Three fingers of a toy claw hang on this hub, and a cord draws it down 18 mm to shut them. Measure from the shoulder of the central rod, up being positive. Above the shoulder the rod is 3.8 mm across and 5 mm long, and a cap 8.4 mm across, screwed to its end, clamps the hub. A return spring, 7.5 mm across, pushes up at the shoulder's level. The fingers pivot 15.6 mm from the axis, 3.2 mm up, 120° apart; their eyes are 3.6 mm thick and 5.4 mm across, on 2.6 mm acetal pins with 8.8 mm between head and barb. A link from below swings each finger about 64°. When the claw is shut, the link leans 45° and pushes 14.5 mm out from the pivot, and the fingertip stands 38 mm above the pivot. Below, a tube 8.3 mm inside and 10.6 mm outside ends 23 mm under the shoulder and should stop the stroke. The cord pulls with up to 17 N. The yearly need is 50,000.

Each finger takes a third of 17 N, 5.7 N, downward. Its link leans 45° when shut and so thrusts 5.7 N outward as well, and the grip adds 5.7 × 14.5 / 38 = 2.2 N, so the pivot carries √(5.7² + 7.9²), about 10 N. That is 5 N a cheek, under 2 MPa even on one 1.1 mm half of its eye, so strength is easy and the work lies in making three forks without side actions.

The cheeks stand 4 mm apart, which gives a finger 0.2 mm a side, and span 8.6 mm outside to suit the pins. Their eyes are 2.8 mm. In each cheek the mould forms the inner half of the eye from above and the outer half from below, so the two halves pass each other and no steel has to slide sideways. On an upright face the two steels would rub each time the mould shuts, until flash grows into the eyes. So the face on which they meet leans 3°, its top away from the finger: 0.15 mm over the eye's 2.8 mm.

Were the hub 5 mm thick, the length of the rod's end, the cap could land on the rod first and leave the hub loose by the scatter of the two mouldings, up to about 0.1 mm. So that the cap clamps it against the shoulder, the hub is 5.15 mm thick under the cap; the extra 0.15 mm lies on top, where it leaves the stroke alone. A skirt 10 mm across hangs 5 mm down round the spring and guides it. It also sets the stroke, because it meets the tube after 23 − 5 = 18 mm.

A domed rim 21 mm across ties the forks together. ABS is enough, since the pins that turn in it are acetal.

The part in CadQuery (millimetres):

```python
"""Spider: the hub that carries the claw's three fingers. Up is +z, and the rod's shoulder lies at z = 88.5 (SPIDER_SEAT), not at 0."""

import math
import cadquery as cq

LEAST_DRAFT = 0.6
LEAST_SHUT_OFF = 3  # the lean of a face on which the mould's halves shut on each other
GATE_SINK = 0.7
PLAY = 0.2
SPRING_D = 7.5
ROD_FLATS = 3.8
SPIDER_HUB = 83.5
SPIDER_BASE = 87.5
SPIDER_SEAT = 88.5
SPIDER_TOP = 93.65  # 0.15 past the rod's end, so that the cap clamps the hub before it can land on the rod
SPIDER_R = 10.5
CAP_R = 4.2
CAP_SEAT_R = 3.1
SPIDER_PIN = (15.6, 91.7)
CLAW_PIN_D = 2.6
LEVER_T = 3.6
CLEVIS_IN = LEVER_T / 2 + PLAY
CLEVIS_OUT = 4.3


def tan(angle):
    return math.tan(math.radians(angle))


def lathe(profile):
    """A profile of (radius, height) turned about the z axis."""
    return cq.Workplane("XZ").polyline(profile).close().revolve(360, (0, 0, 0), (0, 1, 0))


FINGERS = (0, 120, 240)


def eye_cores(pin, reach=6):
    """The steel that forms the eyes of a clevis without slides: from above in the inner half of a cheek, from below in the outer half."""
    r, mid = (CLAW_PIN_D + PLAY) / 2, (CLEVIS_IN + CLEVIS_OUT) / 2
    height = reach + 1
    lean = height * tan(LEAST_SHUT_OFF)
    # its flanks are the leaning faces on which the steels meet
    split = (
        cq.Workplane("YZ", origin=(pin[0], 0, pin[1]))
        .polyline([(lean - mid, -height), (mid - lean, -height), (mid + lean, height), (-mid - lean, height)])
        .close()
        .extrude(3, both=True)
    )
    top = r + reach * tan(LEAST_DRAFT)
    steel = (
        cq.Workplane("XZ", origin=(pin[0], 0, pin[1]))
        .polyline([(-r, -r), (r, -r), (top, reach), (-top, reach)])
        .close()
        .extrude(CLEVIS_OUT + 0.3, both=True)
        .edges("|Y and <Z")
        .fillet(r - 0.02)
    )
    return steel.intersect(split), steel.mirror("XY", (0, 0, pin[1])).cut(split)


def clevis(pin, profile):
    """A pair of cheeks, with eyes for a pin."""
    z, draft = pin[1], 5 * tan(LEAST_DRAFT)
    cheek = (
        cq.Workplane("YZ")
        .polyline([
            (CLEVIS_IN + draft, z - 5), (CLEVIS_OUT - draft, z - 5), (CLEVIS_OUT, z),
            (CLEVIS_OUT - draft, z + 5), (CLEVIS_IN + draft, z + 5), (CLEVIS_IN, z),
        ])
        .close()
        .extrude(25)
    )
    cheeks = profile.intersect(cheek.union(cheek.mirror("XZ")))
    for core in eye_cores(pin):
        cheeks = cheeks.cut(core)
    return cheeks


(r, z), eye = SPIDER_PIN, 2.5
spider = (
    lathe([
        (0, SPIDER_SEAT), (SPRING_D / 2 + 0.2, SPIDER_SEAT), (SPRING_D / 2 + 0.3, SPIDER_HUB), (5, SPIDER_HUB),
        (5.1, SPIDER_TOP - 2.4), (6.6, SPIDER_TOP - 2.7), (8.6, SPIDER_BASE),
        (SPIDER_R, SPIDER_BASE), (9.8, SPIDER_BASE + 3), (5.5, SPIDER_TOP), (0, SPIDER_TOP),
    ])
    .edges(cq.selectors.RadiusNthSelector(-2))
    .fillet(3)
    .edges("%CIRCLE and >Z")
    .fillet(2)
)

profile = (
    cq.Workplane("XZ")
    .polyline([
        (9.2, SPIDER_BASE), (10.6, SPIDER_BASE), (r + eye, z - eye + 0.6),
        (r + eye, z + eye + 0.4), (7, SPIDER_TOP - 1.9),
    ])
    .close()
    .extrude(5, both=True)
    .edges("|Y and >X").edges(">Z")
    .fillet(2.3)
    .edges("|Y and >X").edges("<Z")
    .fillet(2)
)
finger = clevis(SPIDER_PIN, profile)
for angle in FINGERS:
    spider = spider.union(finger.rotate((0, 0, 0), (0, 0, 1), angle))

spider = spider.cut(
    cq.Workplane("XY", origin=(0, 0, SPIDER_SEAT)).circle((ROD_FLATS + 0.1) / 2).extrude(SPIDER_TOP - SPIDER_SEAT)
)

groove = (
    lathe([
        (CAP_SEAT_R, SPIDER_TOP), (CAP_SEAT_R + 0.05, SPIDER_TOP - GATE_SINK),
        (CAP_R + 0.2, SPIDER_TOP - GATE_SINK), (CAP_R + 0.25, SPIDER_TOP),
    ])
    .faces("<Z")
    .edges("%CIRCLE")
    .fillet(0.2)
)
spider = spider.cut(groove)  # room for the scar of the cap's gate, however the cap is turned

pocket = (
    cq.Workplane("XZ")
    .polyline([(5.4, SPIDER_TOP + 0.2), (5.6, SPIDER_TOP - 0.75), (8.2, SPIDER_TOP - 2.5), (8.4, SPIDER_TOP + 0.2)])
    .close()
    .extrude(0.6, both=True)
)
for angle in FINGERS:
    spider = spider.cut(pocket.rotate((0, 0, 0), (0, 0, 1), angle + 60))

result = spider
```
